A vacuum pump's cylinder is bolted to the side of its oil tank, and exhaust gas with oil passes through the joint. Design the seal for it.

Both faces are milled flat. The cylinder's face is 130 mm wide and 156 mm high at mid width, which casting draft brings down to 154 mm at its two sides; take its centre as datum. The passage is 92 x 56 mm with 9 mm corners, centred 2 mm above datum, and is the same on both sides. Four M8 studs stand at ±52 mm across and ±64 mm up and down. The passage carries air and mineral oil at up to 105 °C and 0.6 bar gauge. The studs are in place before the seal goes on, and it must stay put while the tank is brought up to the heavy cylinder. 400 a year.

Pressure is no problem here: 92 x 56 x 0.06 = 309 N, or 77 N a stud. What matters is hot oil and two large milled faces, so I use 1 mm aramid paper, which beds into milling marks.

The sheet is 130 x 152 mm with 6 mm corners, 1 to 2 mm short of the face at top and bottom. The opening matches the passage, so an edge hangs in the gas only by the play on the studs, 1 mm at worst. At its narrowest the sealing land beside the opening is 19 mm.

Four 9 mm holes slip over the studs, which then hold the sheet during assembly. The thinnest web, between a hole and the edge, is 7.5 mm, strong enough to handle. A steel-rule die cuts outline, opening and holes in one stroke.

CAD program (FreeCAD, mm):

```python
"""Stage gasket."""

import FreeCAD as App
import Part
from FreeCAD import Vector

GASKET_T = 1
STAGE_L = 130
SIDE_H = 156
VALVE_POCKET = (92, 56, 9)
POCKET_Y = 2
BOTH = (-1, 1)
STUDS_AT = [(i * 52, j * 64) for i in BOTH for j in BOTH]
outline = (STAGE_L, SIDE_H - 4, 6)
opening = VALVE_POCKET
holes = STUDS_AT
hole_d = 9
thickness = GASKET_T
opening_at = (0, POCKET_Y)


def rounded_plate(length, width, radius, at=(0, 0)):
    """Plate centred on a point in XY, with rounded upright corners."""
    corner = Vector(at[0] - length / 2, at[1] - width / 2, 0)
    plate = Part.makeBox(length, width, thickness, corner)
    uprights = [e for e in plate.Edges if e.BoundBox.ZLength > thickness / 2]
    return plate.makeFillet(radius, uprights)


sheet = rounded_plate(*outline)
cutters = [rounded_plate(*opening, at=opening_at)]
for x, y in holes:
    cutters.append(Part.makeCylinder(hole_d / 2, thickness, Vector(x, y, 0)))

result = sheet.cut(cutters)
Part.show(result)
```
